Top half of a quadcopter's airframe, 40,000 a year, for outdoor use. Datum: ground z = 0, x forward from the rotors' middle.

It meets the lower half at z = 111: body 83 wide, x = -89 to 109, and arms to motors at (±127.3, ±127.3). Holes of 2.3 through 1.4 seats come from below at (90, 0), (66, ±17), (42, ±23), (-5, ±28.5), (-74, ±25) and 17.4 ahead of each motor, and in 4.2 collars, 2 high, at (109, ±82), (-101.5, ±84) and 24 behind each motor.

Motors are 28 across and pull 5.4 N each; propellers sweep above z = 130. Controllers in the arm roots shed 2 W each.

The battery bay stays open behind x = -22, 36.6 wide. Its lid turns about x = -14.5, z = 134.6, on eyes of 2.8 with 2.1 throats at y = ±14.3 to ±20, and lifts off upright. A GPS module, z = 127.2 to 130.2, has holes at x = -13.5 and 19.5, and a 0.3 steel shield under it on the same screws. A 29.4 badge covers (0.7, 0).

This half closes the arms into stiff boxes and carries the lid and GPS. I mould it in PC-ABS with a 1.4 mm wall, which stands the controllers' warmth better than ABS.

The mould parts at the seam, so all bosses point down. At the seam they are 4 mm across with 1.6 mm pilots, 7.2 mm deep: an 8 mm screw through the 1.4 mm seat bites 6.6 mm.

Motor openings of 31.5 mm leave 1.75 mm round each can, except in front, where the screw boss and its tab stand into the opening and leave 1.2 mm. Five slots, 1.8 mm wide, in each arm's trailing face let the controllers' heat out.

The lid's axles are moulded in, 2.6 mm high but only 1.8 mm wide. They pass the 2.1 mm throat only when the lid is upright. The wells are open above and below, so the two mould halves form the axles without slides.

The melt enters under the badge, where a thicker disc spreads it. The sprue is drilled out at 5 mm and the badge hides the hole.

CAD program (CadQuery, mm):

```python
"""Upper shell."""

import math
import cadquery as cq

DIAGONAL = 360
SPAN = DIAGONAL / 2 * math.cos(math.radians(45))
PODS = {"front right": (SPAN, -SPAN), "front left": (SPAN, SPAN), "rear left": (-SPAN, SPAN), "rear right": (-SPAN, -SPAN)}
SEAM = 111  # height of the joint between the shells
WALL = 1.4
RIB = 1
DRAFT = 0.6
CORNER, ROOT = WALL / 2, 0.5  # inside radii of the mouldings: between walls, and at the foot of ribs and bosses
NOSE, TAIL, NOSE_RADIUS = 108.8, -89, 140
PLAN = [(-96, 24), (-75, 32), (-45, 38.8), (-12, 41.4), (25, 38.8), (59, 33), (85, 26.2), (107, 18.6), (114, 15.8)]  # x, half width at the seam
FLANK = (0.28, 0.014)  # the flanks lean in by a h + b h^2 at a distance h from the seam
ROOF = [(-94, 109), (-89, 115), (-80, 124.8), (-72, 131.2), (-62, 135), (-46, 136.7), (-20, 137.1), (2, 137.2), (22, 136.3), (41, 134.5), (59, 131.9), (77, 128.2), (90, 123.8), (99, 118.9), (108.8, 112.8), (112, 110.6)]
ROOF_RADIUS, CREASE = 140, 1.5
SCOOP = [(82.5, 18.4, 3.3), (90, 17.9, 2.2), (97, 17.4, 1), (105, 16.9, -0.4)]  # x, outer y, depth
SCOOP_INNER = 8.8
ROOF_STEP, ROOF_STEP_FADE = [(-9, 21.7, -0.1), (12, 21.7, 0.4), (38, 21.6, 0.4), (58, 20.4, 0.4), (74, 19.1, 0.3), (82, 18.4, -0.1)], 4  # inside the crease: x, y, height
BADGE_X = 0.7
BADGE_PAD = 33
BADGE_Z = 137.4
SPRUE_HOLE, SPRUE_DISC = 5, (18, 2.1)  # under the badge the sprue is drilled out of a thicker disc (across, wall) that spreads the melt
ARMS = {  # y, leading edge, trailing edge, crest, bulge
    "front": [(15, 106.2, 36, (52.5, 119.6), 4.2), (58, 119.8, 88.9, (95.7, 121), 0.5), (122, 140, 113.5, (128, 122.2), 0.3)],
    "rear": [(26, 13.6, -68, (-64.5, 121.3), 3.2), (76.5, -72, -106.2, (-96.9, 122.3), 0.5), (122, -112.8, -140.6, (-133, 122.3), 0.3)],
}
EDGE_BAND, CREST_RADIUS = 1, 3
GILLS, GILL_WIDTH = (0.42, 0.54, 0.66, 0.78, 0.9), 1.8  # shares of the root's length
ARM_RIBS, ARM_RIB_CLEAR = (72, 96), 5  # y of the cross ribs, their distance from the seam
POD = [(SEAM, 20, 35, 9.7), (116, 19.6, 32.2, 9.4), (120.5, 18.5, 29.6, 9.1), (123, 17.2, 28, 8.6)]
POD_TOP = POD[-1][0]
POD_OPENING = 31.5
POD_SCREW_FRONT, POD_SCREW_TAIL = 17.4, -24
POD_TAB, POD_FIN = (2.4, 6, 0.7), (9, 2.6, 0.7)
PILOT = 1.6
BOSS = 4
SCREW_LENGTH = {"Shell": 8, "GPS": 8}  # each bites two diameters or more
pilot_depth = lambda screw, grip: SCREW_LENGTH[screw] - grip + 0.6
both = lambda *spots: [(x, s * y) for x, y in spots for s in (1, -1)]
BODY_SCREWS = [(90, 0), *both((66, 17), (42, 23), (-5, 28.5), (-74, 25))]
ARM_SCREWS = both((109, 82), (-101.5, 84))
POD_SCREWS = [(x + dx, y) for x, y in PODS.values() for dx in (POD_SCREW_FRONT, POD_SCREW_TAIL)]
SHELL_SCREWS = BODY_SCREWS + ARM_SCREWS + POD_SCREWS
HATCH_ARC = 23.6
HATCH_HALF = 20
HATCH_TOP = 141
BAY_HALF = 18.3
BAY_FRONT = -22
HINGE_X, HINGE_Z, KNUCKLE, KNUCKLE_FROM, HINGE_FRONT = -14.5, 134.6, 3.1, 14.3, 4.1
AXLE_D = 2.6
AXLE_FLATS = 1.8
HINGE_PLAY = 0.3
SPAR_Y = 16.3
SPAR_Z = 130
SPAR_ROOM = 1.2
GPS_X = 3
GPS_Z = 127.2
GPS_BASE = (26, 25, 3)
GPS_HOLES = [(-16.5, 0), (16.5, 0)]
GPS_SCREWS = [(GPS_X + x, y) for x, y in GPS_HOLES]
SHIELD_T = 0.3


def post(d, z0, z1, draft=DRAFT):
    """A round post, d across at z0, that grows by the draft toward z1."""
    height = abs(z1 - z0)
    return cq.Solid.makeCone(d / 2, d / 2 + height * math.tan(math.radians(draft)), height, cq.Vector(0, 0, z0), cq.Vector(0, 0, math.copysign(1, z1 - z0)))


def rod(d, z0, z1):
    return cq.Solid.makeCylinder(d / 2, abs(z1 - z0), cq.Vector(0, 0, min(z0, z1)))


def pilot(z, depth):
    """The drafted hole that a shell screw forms its thread in. It rises from z, and is PILOT across half way up."""
    return post(PILOT - depth * math.tan(math.radians(DRAFT)), z + depth, z)


def block(x0, x1, y0, y1, z0, z1):
    return cq.Solid.makeBox(abs(x1 - x0), abs(y1 - y0), abs(z1 - z0), cq.Vector(min(x0, x1), min(y0, y1), min(z0, z1)))


def polygon(*points):
    return cq.Wire.makePolygon([cq.Vector(*p) for p in points], close=True)


def rib(x0, x1, y0, y1, z0, z1, draft=DRAFT):
    """A block of that plan at z0, that grows by the draft toward z1."""
    grow = abs(z1 - z0) * math.tan(math.radians(draft))
    (x0, x1), (y0, y1) = sorted((x0, x1)), sorted((y0, y1))
    return cq.Solid.makeLoft([polygon((x0 - g, y0 - g, z), (x1 + g, y0 - g, z), (x1 + g, y1 + g, z), (x0 - g, y1 + g, z)) for g, z in ((0, z0), (grow, z1))], True)


def lines(*points):
    points = [cq.Vector(p) for p in points]
    return [cq.Edge.makeLine(a, b) for a, b in zip(points, points[1:])]


def pair(*shapes):
    """The shapes of the left side, and their mirror images on the right."""
    return cq.Workplane().newObject([*shapes, *(s.mirror("XZ") for s in shapes)])


def at(spots, *shapes):
    """Copies of the shapes at each of the spots."""
    return cq.Workplane().newObject([s.moved(cq.Location(cq.Vector(x, y, 0))) for x, y in spots for s in shapes])


def beside(points, distance):
    """The points of a curve that runs so far to the left of the spline through these."""
    marks = [0.0]
    for a, b in zip(points, points[1:]):
        marks.append(marks[-1] + math.dist(a, b))
    curve = cq.Edge.makeSpline([cq.Vector(*p) for p in points], parameters=marks)
    ways = [curve.tangentAt(m, mode="parameter") for m in marks]
    return [(x - w.y * distance, y + w.x * distance) for (x, y), w in zip(points, ways)]


roof_line = cq.Edge.makeSpline([cq.Vector(*p) for p in ROOF]).positions([k / 400 for k in range(401)])


def roof_z(x, y):
    a, b = next((a, b) for a, b in zip(roof_line, roof_line[1:]) if b.x >= x)
    return a.y + (b.y - a.y) * (x - a.x) / (b.x - a.x) - y * y / 2 / ROOF_RADIUS


def roof(inset):
    """All that lies under the crowned roof."""
    crown = beside(ROOF, -inset)
    wires = []
    for y in (-45, 0, 45):
        top = [cq.Vector(x, y, z - y * y / 2 / ROOF_RADIUS) for x, z in crown]
        wires.append(cq.Wire.assembleEdges([cq.Edge.makeSpline(top), *lines(top[-1], (top[-1].x, y, 70), (top[0].x, y, 70), top[0])]))
    return cq.Solid.makeLoft(wires)


def plan(z, inset):
    left = [cq.Vector(x, y - inset, z) for x, y in PLAN]
    right = [cq.Vector(p.x, -p.y, z) for p in reversed(left)]
    return cq.Wire.assembleEdges([cq.Edge.makeSpline(left), *lines(left[-1], right[0]), cq.Edge.makeSpline(right), *lines(right[-1], left[0])])


def tail_wall(inset):
    """All that lies ahead of the tail's end and behind the nose, above the seam."""
    lean = 35 * math.tan(math.radians(1.5))
    return (
        cq.Workplane("XZ")
        .polyline([(TAIL + inset, SEAM), (120, SEAM), (120, SEAM + 35), (TAIL + inset + lean, SEAM + 35)])
        .close()
        .extrude(60, both=True)
        .intersect(at([(NOSE - NOSE_RADIUS, 0)], rod(2 * (NOSE_RADIUS - inset), 60, 160)))
    )


def fuselage(inset):
    """The upper half of the fuselage, so far inside its outer face."""
    a, b = FLANK
    flanks = cq.Solid.makeLoft([plan(SEAM + h, a * h + b * h * h + inset * math.hypot(1.03, a + 2 * b * h)) for h in range(-7, 29, 7)])
    body = cq.Workplane(obj=flanks).intersect(roof(inset))
    if inset in (0, WALL):
        creases = body.edges().filter(lambda e: e.Length() > 50 and e.positionAt(0.5).z > SEAM + 5)
        body = creases.fillet(CORNER if inset else CREASE)
    return body.intersect(tail_wall(inset))


def arm(rows, inset):
    """The upper half of a left arm: a wedge from the thin leading edge to the crest."""
    wires = []
    for y, lead, trail, (x, z), bulge in rows:
        band = 0 if inset else EDGE_BAND
        front = cq.Vector(lead - 1.6 * inset, y, SEAM + band)
        peak = cq.Vector(x + 0.3 * inset, y, z - 1.25 * inset)
        back = cq.Vector(trail + 1.4 * inset, y, SEAM + band)
        edges = [cq.Edge.makeThreePointArc(front, (front + peak) * 0.5 + cq.Vector(0, 0, bulge), peak), *lines(peak, back)]
        edges += lines(back, front) if inset else lines(back, (trail - 0.03, y, SEAM), (lead + 0.03, y, SEAM), front)
        section = cq.Face.makeFromWires(cq.Wire.assembleEdges(edges))
        crest = min(section.Vertices(), key=lambda v: (v.Center() - peak).Length)
        wires.append(section.fillet2D(CREST_RADIUS - inset, [crest]).outerWire())
    return cq.Solid.makeLoft(wires, True)


def pod(inset):
    """The upper half of a motor pod about its motor's axis: a teardrop with a cut-off tail."""
    rows = list(POD)
    share = inset / abs(rows[-1][0] - rows[-2][0])
    rows[-1] = tuple(a + (b - a) * share for a, b in zip(rows[-1], rows[-2]))
    wires = []
    for z, r, tail, half in rows:
        r, tail, half = r - 1.1 * inset, tail - 1.15 * inset, half - inset
        touch = math.atan2(half, -tail) - math.acos(r / math.hypot(half, tail))
        x, y = r * math.cos(touch), r * math.sin(touch)
        arc = cq.Edge.makeThreePointArc(cq.Vector(x, -y, z), cq.Vector(r, 0, z), cq.Vector(x, y, z))
        wires.append(cq.Wire.assembleEdges([arc, *lines((x, y, z), (-tail, half, z), (-tail, -half, z), (x, -y, z))]))
    body = cq.Solid.makeLoft(wires)
    if inset == WALL:
        body = body.fillet(CORNER, [e for e in body.Edges() if abs(e.Center().z - rows[-1][0]) < 0.01 or e.Center().x < -POD_OPENING / 2 and abs(e.Center().z - SEAM) > 1])
    return body


def scoop(inset):
    """The ramp of the left air scoop on the nose."""
    inner = SCOOP_INNER - inset
    return cq.Solid.makeLoft([polygon((x, inner, roof_z(x, inner) - deep - 1.1 * inset), (x, y + inset, roof_z(x, y + inset) - deep - 1.1 * inset), (x, y + inset + 0.5, 140), (x, inner - 0.5, 140)) for x, y, deep in SCOOP])


def roof_step():
    """The left edge of the roof's raised middle."""
    return cq.Solid.makeLoft([polygon(*[(x, v, roof_z(x, v) + up) for v, up in ((y + 0.5, -0.3), (y, high), (y - ROOF_STEP_FADE, -0.15), (y - ROOF_STEP_FADE, -0.6), (y + 0.5, -0.6))]) for x, y, high in ROOF_STEP])


def skin(inset=0):
    """The upper half of the airframe as one solid, so far inside its outer face."""
    body = fuselage(inset).cut(pair(scoop(inset)))
    for rows in ARMS.values():
        body = body.union(pair(arm(rows, inset)))
    return body.union(at(PODS.values(), pod(inset)))


def gills():
    """Slots in the steep trailing face of each arm's root."""
    slots = []
    for root, kink, _ in ARMS.values():
        for share in GILLS:
            y, trail, crest = (a + (b - a) * share for a, b in ((root[0], kink[0]), (root[2], kink[2]), (root[3][0], kink[3][0])))
            angle = math.degrees(math.atan2(kink[0] - root[0], (kink[2] + kink[3][0] - root[2] - root[3][0]) / 2))
            half = 0.24 * (crest - trail) * math.sin(math.radians(angle))
            place = cq.Location(cq.Vector((trail + crest) / 2, y, 0), cq.Vector(0, 0, 1), angle)
            slots.append(block(-GILL_WIDTH / 2, GILL_WIDTH / 2, -half, half, SEAM - 1, 125).moved(place))
    return pair(*slots)


def hinge_well(grow, z0, z1):
    """The opening in the roof that the left knuckle of the hatch turns in."""
    room = HINGE_PLAY + grow
    return rib(HINGE_X - KNUCKLE - room, HINGE_X + HINGE_FRONT + grow, KNUCKLE_FROM - room, HATCH_HALF + room, z0, z1, 1.5)


def hinge_axle():
    start = cq.Workplane("XZ", origin=(HINGE_X, KNUCKLE_FROM - 2 * HINGE_PLAY, HINGE_Z))
    length = KNUCKLE_FROM - HATCH_HALF - 4 * HINGE_PLAY
    return start.circle(AXLE_D / 2).extrude(length).intersect(start.rect(AXLE_FLATS, 2 * AXLE_D).extrude(length)).val()


def joints(body, *parts):
    """The edges where the parts of a body meet: those that lie on no edge of the parts themselves."""
    old = [(e, e.BoundingBox()) for part in parts for e in part.edges().vals()]

    def is_joint(edge):
        p = edge.positionAt(0.5)
        spot = cq.Vertex.makeVertex(p.x, p.y, p.z)
        return not any(
            b.xmin - 0.01 < p.x < b.xmax + 0.01
            and b.ymin - 0.01 < p.y < b.ymax + 0.01
            and b.zmin - 0.01 < p.z < b.zmax + 0.01
            and spot.distance(e) < 0.001
            for e, b in old
        )

    return body.edges().filter(is_joint)


def off_front_bosses(edge):
    p = edge.positionAt(0.5)
    return all(math.dist((p.x, p.y), spot) > BOSS for spot in POD_SCREWS[::2])


# bosses, ribs and hinge wells
inside = (
    cq.Workplane()
    .union(at(SHELL_SCREWS, post(BOSS, SEAM, 140, 0.8)))
    .union(at(GPS_SCREWS, post(BOSS, GPS_Z + GPS_BASE[2], 140)))
)
for y in ARM_RIBS:
    inside = inside.union(pair(rib(-150, 150, y - RIB / 2, y + RIB / 2, SEAM + ARM_RIB_CLEAR, 125)))
for x in (30, 58):
    inside = inside.union(cq.Workplane(obj=rib(x - RIB / 2, x + RIB / 2, -40, 40, roof_z(x, 0) - 5, 140)))
inside = inside.union(pair(hinge_well(WALL, HINGE_Z - AXLE_D, HATCH_TOP))).intersect(skin(WALL / 2))

# the hollow shell
fin = rib(-27, -27 + POD_FIN[0], 8.2 - POD_FIN[1], 8.2, POD_TOP + POD_FIN[2], POD_TOP - 0.3, 15)
hollow = (
    skin()
    .union(pair(roof_step()))
    .union(at([(BADGE_X, 0)], post(BADGE_PAD, BADGE_Z, BADGE_Z - 1.8, 30)))
    .union(at(PODS.values(), *pair(fin).vals()))
    .cut(skin(WALL))
    .cut(at(PODS.values(), rod(POD_OPENING, SEAM, POD_TOP + 2)))
)
shell = joints(hollow.union(inside), hollow, inside).filter(off_front_bosses).fillet(ROOT)

shell = shell.union(at([(BADGE_X, 0)], post(SPRUE_DISC[0], BADGE_Z - SPRUE_DISC[1], BADGE_Z - 1, 65)))
shell = shell.cut(at([(BADGE_X, 0)], rod(SPRUE_HOLE, BADGE_Z - SPRUE_DISC[1], BADGE_Z)))

# the tab that caps the front boss
tab = rib(POD_SCREW_FRONT - BOSS / 2 - 0.1, POD_SCREW_FRONT - BOSS / 2 + POD_TAB[0] - 0.4, -POD_TAB[1] / 2, POD_TAB[1] / 2, POD_TOP + POD_TAB[2], POD_TOP - WALL, 3)
shell = shell.union(at(PODS.values(), tab))

# opening of the battery bay
bay = cq.Workplane(obj=block(BAY_FRONT - 80, BAY_FRONT, -BAY_HALF, BAY_HALF, SEAM, SEAM + 30))
bay = bay.cut(at([(BADGE_X, 0)], rod(2 * (HATCH_ARC + 1.7), SEAM - 1, SEAM + 31)))
shell = shell.cut(bay)

shell = (
    shell.cut(pair(hinge_well(0, HINGE_Z, HATCH_TOP), hinge_well(0, HINGE_Z, HINGE_Z - KNUCKLE)))
    .cut(pair(block(BAY_FRONT - 1, HINGE_X, SPAR_Y - SPAR_ROOM, SPAR_Y + SPAR_ROOM, SPAR_Z, HATCH_TOP)))
    .union(pair(hinge_axle()))
    .cut(gills())
    .cut(at(SHELL_SCREWS, pilot(SEAM, pilot_depth("Shell", WALL))))
    .cut(at(GPS_SCREWS, pilot(GPS_Z, pilot_depth("GPS", SHIELD_T))))
)

result = shell
```
